Customers bring different robots, and this part fits one to our standard track carriage. Origin at its centre, X along the travel.

The robot's stand has eight M20 screws on a 560 mm circle, the first 22.5° from X, and 16 mm pins at (±280, 0). It must go back on without being taught again.

The carriage below offers M12 threads at (±250, ±280), (±250, ±160), (±250, ±50) and (±68, ±280), 29 mm deep, and 16 mm dowels at (0, ±280) that stand 20 mm proud. Two locking screws of the drive, at (−222, 226) and (−58, 226), have 22 mm recesses in the carriage and must be reached from above.

For transport, a tray is screwed on top with four M10 on 400 × 300 mm.

The robot side weighs 1,000 kg with its centre 800 mm up. The worst case is an emergency stop at 2 g. We make 25 a year, in several hole patterns.

The 2 g stop decides the threads. It pushes with 19.6 kN at 800 mm, a moment of 15.7 kN m. On eight screws the worst one pulls at most 4 × 15.7 / (8 × 0.56) = 14 kN. A 23 mm plate gives M20 a thread 1.15 diameters long, and it holds the 20 mm of proud dowel.

The plate is 600 mm square, which leaves 12 mm of steel outside the robot's pins. It is plasma cut from S355, drilled and tapped to the customer's pattern, and milled on both faces so that stand and carriage both bear flat. The four pin holes are reamed to 16 H7, as a drilled hole is too loose to bring the robot back to its place. The two for the carriage's dowels are reamed through both plates, aligned and screwed together, before the dowels go in; reamed apart, they would hardly go over both dowels.

All sixteen M12 are used, spread round the edge, so that this plate and the carriage bend as one slab. Their heads sink into 13 mm counterbores, clear of the stand.

Two 22 mm holes let a key down to the drive's locking screws. The four M10 threads for the tray are its own, so the robot's threads stay clean in transport. There is a 200 mm bore in the middle.

CAD program (FreeCAD, mm):

```python
"""Adapter plate. The origin is the middle of the robot's face."""

import FreeCAD as App
import Part
from FreeCAD import Vector
from math import cos, radians, sin

CLEAR = {5: 5.5, 6: 6.6, 8: 9, 10: 11, 12: 13.5}
COUNTERBORE = {6: (11, 7), 8: (15, 8.5), 10: (17.5, 11), 12: (20, 13)}  # diameter, depth
BOTH = (-1, 1)


def corners(length, width, x=0, y=0):
    return [(x + sx * length / 2, y + sy * width / 2) for sx in BOTH for sy in BOTH]


MODULE = 4
RACK_TIP_Y = 320
RACK_LINE_Y = RACK_TIP_Y + MODULE
PINION_TEETH = 24
PINION_R = MODULE * PINION_TEETH / 2
TABLE_R = 20
ADAPTER_L, ADAPTER_T, ADAPTER_BORE = 600, 23, 200
ADAPTER_SCREWS = [p for length, width in ((500, 560), (500, 320), (500, 100), (136, 560)) for p in corners(length, width)]
ADAPTER_PINS = [(0, s * 280) for s in BOTH]
ADAPTER_PIN_D = 16
ROBOT_PCD, ROBOT_SCREW_D, ROBOT_PIN_D = 560, 20, 16
ROBOT_SCREWS = [(ROBOT_PCD / 2 * cos(radians(45 * (k + 0.5))), ROBOT_PCD / 2 * sin(radians(45 * (k + 0.5)))) for k in range(8)]
ROBOT_PINS = [(s * ROBOT_PCD / 2, 0) for s in BOTH]
TRAY_SCREWS = corners(400, 300)
DRIVE_X, DRIVE_Y = -140, RACK_LINE_Y - PINION_R
MOUNT_HOLES = (164, 100)
MESH_RECESS = 22
TABLE_MESH_SLOTS = corners(*MOUNT_HOLES, DRIVE_X, DRIVE_Y)
ADAPTER_MESH_HOLES = [(x, y) for x, y in TABLE_MESH_SLOTS if y < ADAPTER_L / 2]  # the drive's locking screws under this plate; its other two lie beyond the edge


def adapter_blank(thickness):
    plate = Part.makeBox(ADAPTER_L, ADAPTER_L, thickness, Vector(-ADAPTER_L / 2, -ADAPTER_L / 2, -thickness))
    plate = plate.makeFillet(TABLE_R, [e for e in plate.Edges if e.BoundBox.ZLength > thickness / 2])
    bore = Part.makeCylinder(ADAPTER_BORE / 2, thickness + 2, Vector(0, 0, -thickness - 1))
    return plate.cut(bore)


part = adapter_blank(ADAPTER_T)
tools = []
for x, y in ADAPTER_SCREWS:
    diameter, depth = COUNTERBORE[12]
    tools.append(Part.makeCylinder(diameter / 2, depth + 1, Vector(x, y, -depth)))
for holes, d in ((ADAPTER_SCREWS, CLEAR[12]), (ROBOT_SCREWS, ROBOT_SCREW_D), (ROBOT_PINS, ROBOT_PIN_D), (ADAPTER_PINS, ADAPTER_PIN_D), (TRAY_SCREWS, 10), (ADAPTER_MESH_HOLES, MESH_RECESS)):
    for x, y in holes:
        tools.append(Part.makeCylinder(d / 2, ADAPTER_T + 2, Vector(x, y, -ADAPTER_T - 1)))

for tool in tools:
    part = part.cut(tool)

result = part.removeSplitter()
Part.show(result)
```
